This plate lies on a robot's turntable and carries racks of 2,000 kg. Heights are from the top face of the turntable's ring.

- Ring: 514 mm inside, 580 outside, with eight M10 threads on a 540 mm circle, the first at 22.5° from the sideways axis. An 8 mm pin on that axis, 270 mm from the centre, stands 12 mm high. The plate must be centred and fit one way only.
- Racks are pinned through four 14 mm holes, 960 mm apart lengthwise and 560 across. They may rest on the whole face or only there, with up to 8 kN at one hole.
- A camera below looks up past a tub 358 mm across, which must be removable from above.
- The robot's body reaches -7 when the lift is down. A guard in front of the ring rises with it and always reaches -5.
- The plate may sweep a radius of 660 mm. Screws must lie below its top, which takes a glued mat.
- Mass counts. 200 a year.

Bending is greatest over the ring and small at the rim, so the thickness follows it. The plate is 1,125 x 700 mm, 30 thick in a middle field and 15 outside, which saves about 10 kg. In aluminium 6061 it weighs 44 kg; steel would be 130. At a corner hole 8 kN acts some 65 mm outside the field: over a 150 mm width that is 8,000 × 65/(150 × 15²/6) = 92 MPa.

Corners of 80 mm radius keep the sweep to 633 mm. The opening is 370 mm, for the tub.

A groove 2 mm deep centres the plate on the ring's outside with 0.14 mm play. The pin enters an 8.6 mm hole, which prevents the other seven positions without fighting the groove. Screw heads sit in pockets 38 mm wide and 7 deep.

Router and drilling jig suit 200 plates a year. Powder coating leaves the seat bare.

The part in FreeCAD (millimetres):

```python
"""Load plate. Its thick field is the slewing ring's upper seat: a groove centres it on the ring, and a dowel lets it fit one way only.
z = 0 is the field's underside, 2 mm below the ring's top face; x is sideways."""

import math
import FreeCAD as App
import Part
from FreeCAD import Vector

PLATE_W, PLATE_L, PLATE_R, OPENING_R = 700, 1125, 80, 185
PLATE_EDGE = 15
PLATE_T, FIELD, FIELD_R = 30, [(325, 260), (240, 440)], 40  # the thick field on the underside, by its corners in one quarter
PLATE_BOLT_R, PLATE_BOLTS, PLATE_POCKET, PLATE_POCKET_DEPTH = 270, 8, 38, 7
RACK_HOLES = (560, 960)
RACK_HOLE = 14
PILOT_PLAY = 0.14
RACE_R = 257
RING_R = 290
PLATE_SEAT = (RACE_R - 1, RING_R + PILOT_PLAY / 2, 2)  # the groove with which the load plate lies on the outer ring
CLEAR = {3: 3.4, 4: 4.5, 5: 5.5, 6: 6.6, 8: 9, 10: 11, 12: 13.5}
DOWEL_HOLE = 14
DOWEL_SLIP = 8.6
LEAD_IN = 0.5


def polar(r, angle):
    return r * math.cos(math.radians(angle)), r * math.sin(math.radians(angle))


def circle_of(r, count, start=0):
    return [polar(r, start + 360 * k / count) for k in range(count)]


def corners(w, h):
    return [(x * w / 2, y * h / 2) for y in (-1, 1) for x in (-1, 1)]


def round_corners(part, radius):
    """Fillet the upright edges of a prism."""
    return part.makeFillet(radius, [e for e in part.Edges if e.BoundBox.ZLength > 1])


def rims(part, radii, z):
    """The edges of a part's bores of these radii, at one height."""
    return [e for e in part.Edges
            if isinstance(e.Curve, Part.Circle) and e.isClosed()
            and any(abs(e.Curve.Radius - r) < 0.01 for r in radii)
            and abs(e.Curve.Center.z - z) < 0.01]


def dowel_hole(d):
    """A blind hole with the drill's point; its mouth is z = 0."""
    bore = Part.makeCylinder(d / 2, DOWEL_HOLE)
    point = Part.makeCone(d / 2, 0, 0.3 * d, Vector(0, 0, DOWEL_HOLE))
    return bore.fuse(point)


PLATE_SCREWS, PLATE_DOWEL = circle_of(PLATE_BOLT_R, PLATE_BOLTS, 22.5), (PLATE_BOLT_R, 0)


def plate_blank():
    blank = Part.makeBox(PLATE_W, PLATE_L, PLATE_T - PLATE_EDGE, Vector(-PLATE_W / 2, -PLATE_L / 2, PLATE_EDGE))
    return round_corners(blank, PLATE_R)


def plate_field():
    half = FIELD + [(-x, y) for x, y in FIELD[::-1]]
    points = [Vector(x, y, 0) for x, y in half + [(-x, -y) for x, y in half]]
    field = Part.Face(Part.makePolygon(points + points[:1])).extrude(Vector(0, 0, PLATE_EDGE))
    return round_corners(field, FIELD_R)


plate = plate_blank().fuse(plate_field()).removeSplitter()

holes = [Part.makeCylinder(OPENING_R, PLATE_T)]
for x, y in PLATE_SCREWS:
    holes.append(Part.makeCylinder(CLEAR[10] / 2, PLATE_T, Vector(x, y, 0)))
for x, y in corners(*RACK_HOLES):
    holes.append(Part.makeCylinder(RACK_HOLE / 2, PLATE_T, Vector(x, y, 0)))
plate = plate.cut(holes)

groove = Part.makeCylinder(PLATE_SEAT[1], PLATE_SEAT[2]).cut(Part.makeCylinder(PLATE_SEAT[0], PLATE_SEAT[2]))
plate = plate.cut(groove)
plate = plate.makeChamfer(LEAD_IN, rims(plate, [PLATE_SEAT[1]], 0))

plate = plate.cut(dowel_hole(DOWEL_SLIP).translated(Vector(*PLATE_DOWEL, PLATE_SEAT[2])))
plate = plate.cut([Part.makeCylinder(PLATE_POCKET / 2, PLATE_POCKET_DEPTH, Vector(x, y, PLATE_T - PLATE_POCKET_DEPTH))
                   for x, y in PLATE_SCREWS])

result = plate
Part.show(result)
```
